Background: in a busbar module, a short conductor takes 32 A from the top bar up to a connector socket.

Requirements, with depths from the module's front face and heights from its bottom edge:
- The bar lies on edge, 2 thick, centred at height 104, from depth 15 to 25. Its front edge has a notch 1.6 wide and 0.8 deep for this part, which is welded there.
- In the socket, two sprung contacts are welded to its two sides. Each needs a flat 7 high and 5.5 deep, reaching back from depth 2, centred at height 120.1.
- A plastic stop at depth 9.1 takes the push of the plug.
- The slot in that stop is 2.2 wide.
- 80,000 a year.

Both joints can be made on one flat plate, so there is nothing to bend. The part is stamped from 1.5 mm copper ETP and tinned.

Its upright leg is 7 wide, from depth 2 to 9. That gives 10.5 mm², or 3.05 A/mm² at 32 A. The contacts have their flats on it, and its back edge meets the stop after 0.1, so plugging doesn't load the weld.

The foot turns back and forks astride the bar. The slot is 2.06 for the 2 mm bar, and the arms reach depth 21. The slot's mouth is rounded to 0.8, which leaves 4.4 on each face for welding, from the notch's floor at 15.8 to 20.2. Together the arms have 7.4 mm² and run at 4.3 A/mm², but only over that short lap. The notch in the bar places the 1.5 plate along it, but a jig must set its depth and hold it upright while it is welded: the fork's play alone lets it lean 0.6 at the contacts, and the stop's slot leaves only 0.35 a side. The inner corner of the leg and foot is rounded to 0.8, the outer one to 3.

CAD program (CadQuery, mm):

```python
"""Branch L1."""

import cadquery as cq

TROUGH_FLOOR = 25
BAR_Z = (104, 92, 80)
BAR_T = 2
BAR_W = 10
BAR_Y = TROUGH_FLOOR - BAR_W
BRANCH_T = 1.5
BRANCH_W = 7
BRANCH_Y = 2
BRANCH_TOP = 123.6
FORK = 6
FORK_SEAT = 0.8


def flat_blank(corners, thickness):
    blank = cq.Workplane("XY").polyline([(u, v) for u, v, _ in corners]).close().extrude(thickness)
    for u, v, radius in corners:
        blank = blank.edges(cq.selectors.NearestToPointSelector((u, v, thickness / 2))).fillet(radius)
    return blank


def branch_outline(phase):
    """A leg that rises into the socket from a fork astride the bar: corners as (depth, height, radius), drawn along X and Y."""
    z, back, tip = BAR_Z[phase], BRANCH_Y + BRANCH_W, BAR_Y + FORK
    arm, slot, root = BRANCH_W / 2, BAR_T / 2 + 0.03, BAR_Y + FORK_SEAT - 0.3
    return [(BRANCH_Y, BRANCH_TOP, 0.8), (BRANCH_Y, z - arm, 3), (tip, z - arm, 0.8), (tip, z - slot, 0.8), (root, z - slot, 0.3),
            (root, z + slot, 0.3), (tip, z + slot, 0.8), (tip, z + arm, 0.8), (back, z + arm, 0.8), (back, BRANCH_TOP, 0.8)]


def make_branch(phase):
    return flat_blank(branch_outline(phase), BRANCH_T)


result = make_branch(0)
```
